Drum motors of one diameter are built in several lengths, 3,000 a year in all, and each needs a stationary rear shaft between its motor and the conveyor's bracket. Measured from the inner end, this one enters a 38 mm socket, 44 mm deep with a 10 mm keyway; carries a 1 mm shim and a 40 × 80 × 18 mm ball bearing at 165 to 184 mm; stands in two turning 40 mm lip seals at 185 to 199 mm; and ends at 254 mm in a bracket that takes a 40 mm round with flats 30 mm apart over the last 43.5 mm, one of them facing the same way as the keyway. The bearing is slid on from the outer end and loads the shaft with 5,750 N in a fixed direction, the motor's reaction can reach 306 N m, and the bracket end stands outdoors in wet and dirt.

Only the length of this shaft changes from drum to drum, so I turn it from S355 bar, which needs no tooling for each length. Flats and keyway are milled, and the fits are ground between centres.

The bearing sits 57 mm from the middle of the bracket, which gives 5,750 × 0.057 = 328 N m. The 37.4 mm undercut at the socket then sees 328,000 / 5,140 = 64 N/mm², and the section beside the keyway at most 70, both well within S355.

- The inner end is ground 0.035 mm over 38 mm and pressed in, so it can't rock under the bending. A key, 10 × 32 mm, holds the torque. Its keyway stops 3.5 mm short of the undercut, which keeps the two notches apart.
- The 48 mm body stops against the socket's face at one end and carries the shim at the other.
- The bearing seat is 39.985 mm. Its ring stands still under a fixed load, so it may slide on. The seal tracks beyond are 39.9 mm and let it pass.
- A 4.5 mm taper at the tip opens the seal lips. The shoulders of the flats could still cut them, so two fillers make the flats round while the lips pass.
- Left bare, the steel would rust from the outer seal at 199 mm to the tip, and the rust would creep under the lip. So these 55 mm are coated once the rear housing is on and no lip can wipe them any more. The first 5.5 mm lie in the housing's hole with a gap of 0.55 mm round them, which is filled with the seals' grease; the rest gets protective wax. Both are renewed whenever the motor is taken from its bracket.

The model, in build123d:

```python
"""Rear shaft. z = 0 is its inner end, which is keyed into the rear flange. Beyond the outer seal it is greased and waxed after assembly"""

import math
from build123d import *

JOURNAL_PLAY = 0.015  # g6: the main bearings' inner rings stand still under a fixed load, and slide on
RELIEF_W, RELIEF_DEPTH, RELIEF_R = 2.5, 0.3, 0.5  # the undercut at each ground shoulder, after DIN 509 E
CENTRE_D, CENTRE_ANGLE = 6, 60  # shafts are turned and ground between centres
FACE = 600  # over both end housings
MAIN_BEARING = (40, 80, 18)  # ISO 15: NJ208 at the gears, 6208 at the rear
MAIN_BEARING_S = 5
MAIN_SHOULDER_S = MAIN_BEARING_S + MAIN_BEARING[2]
SHAFT_D, SHAFT_FLATS, FLAT_SHOULDER = 40, 30, 21.5
REAR_FLAT_L = 43.5
EDGE_BREAK = 0.4  # at the rear shaft's free end and the shoulders of its flats
REAR_END_S = FACE + FLAT_SHOULDER + REAR_FLAT_L
SHAFT_BODY_D, JOURNAL_D, JOURNAL_L = 48, SHAFT_D - JOURNAL_PLAY, MAIN_BEARING[2]
TRACK_D, LEAD_IN_L, LEAD_IN_DEPTH = SHAFT_D - 0.1, 4.5, 1.6  # h11: the bearings pass clear over the seals' tracks; a lead-in for the lips
SHIM = (40.06, 50, 1)  # DIN 988, chosen to give the end float
RING_W = 24
RING_S = 26
PINION_W, PINION_S, HOB_RUN_OUT = RING_W + 2, RING_S - 1, 18
KEYWAY_R = 0.5
GEARBOX_S = PINION_S + PINION_W + HOB_RUN_OUT
GEARBOX_L = 107
MOTOR_S = GEARBOX_S + GEARBOX_L
STACK_L = 125
COIL_ROOM = 50
MOTOR_L = STACK_L + 2 * COIL_ROOM
REAR_FLANGE_S = MOTOR_S + MOTOR_L
REAR_HUB_TO = 54
SOCKET_D, SOCKET_FIT, SOCKET_L = 38, 0.035, 44
REAR_KEY, REAR_KEY_DEPTH = (10, 8, 32), 5  # DIN 6885
REAR_SHAFT_S = REAR_FLANGE_S + REAR_HUB_TO - SOCKET_L


def tan(degrees):
    return math.tan(math.radians(degrees))


def outline(*corners, plane=Plane.XZ):
    """A closed outline, as a rule the half section (radius, z) of a round piece. A third number rounds that corner."""
    with BuildSketch(plane) as shape:
        Polygon(*[corner[:2] for corner in corners], align=None)
        for u, v, radius in (corner for corner in corners if len(corner) == 3):
            fillet(shape.vertices().sort_by_distance((u, v))[0], radius)
    return shape.sketch


def relief(radius, shoulder, side):
    """The corners of an undercut, by rising z. side: -1 if the ground round lies before its shoulder, 1 if behind."""
    floor, ramp = radius - RELIEF_DEPTH, RELIEF_DEPTH / tan(15)
    return [(floor, shoulder, RELIEF_R), (floor, shoulder + side * (RELIEF_W - ramp)), (radius, shoulder + side * RELIEF_W)][::side]


def centre_hole(end, side):
    """The corners of a centre hole in the face at z = end. side: 1 if the shaft lies toward +Z from there, else -1."""
    return [(0, end + side * CENTRE_D / 2 / tan(CENTRE_ANGLE / 2)), (CENTRE_D / 2, end)][::side]


def mill_flats(start, end):
    """The two flats that a conveyor's bracket takes."""
    with Locations((0, 0, (start + end) / 2)), GridLocations(SHAFT_FLATS + SHAFT_D, 0, 2, 1):
        Box(SHAFT_D, SHAFT_D, abs(end - start), mode=Mode.SUBTRACT)


def keyseat(key, floor, middle):
    """A closed keyway on the +X side of a shaft."""
    with BuildPart() as seat:
        with BuildSketch(Plane.YZ.offset(floor)), Locations((0, middle)):
            SlotOverall(key[2], key[0], rotation=90)
        extrude(amount=key[1])
        fillet(seat.faces().sort_by(Axis.X)[0].edges(), KEYWAY_R)
    return seat.part


r, journal, body, socket = TRACK_D / 2, JOURNAL_D / 2, SHAFT_BODY_D / 2, (SOCKET_D + SOCKET_FIT) / 2
shoulder, length = FACE - MAIN_SHOULDER_S - SHIM[2] - REAR_SHAFT_S, REAR_END_S - REAR_SHAFT_S
journal_end, flats_at, tip = shoulder + SHIM[2] + JOURNAL_L, length - REAR_FLAT_L, r - LEAD_IN_DEPTH
with BuildPart() as shaft:
    revolve(outline(
        *centre_hole(0, 1), (socket - 0.7, 0), (socket, 2), *relief(socket, SOCKET_L, -1), (body - 0.5, SOCKET_L), (body, SOCKET_L + 0.5),
        (body, shoulder - 0.5), (body - 0.5, shoulder), *relief(journal, shoulder, 1), (journal, journal_end), (r, journal_end + 1),
        (r, length - LEAD_IN_L), (tip, length - EDGE_BREAK), (tip - EDGE_BREAK, length), *centre_hole(length, -1)), Axis.Z)
    mill_flats(flats_at, length)
    shoulders = shaft.edges().filter_by(GeomType.CIRCLE).filter_by_position(Axis.Z, flats_at - 0.1, flats_at + 0.1)
    chamfer(shoulders + shaft.edges().filter_by(Axis.Y).group_by(Axis.Z)[-1], EDGE_BREAK)
    add(keyseat(REAR_KEY, SOCKET_D / 2 - REAR_KEY_DEPTH, SOCKET_L / 2), mode=Mode.SUBTRACT)

result = shaft.part
```
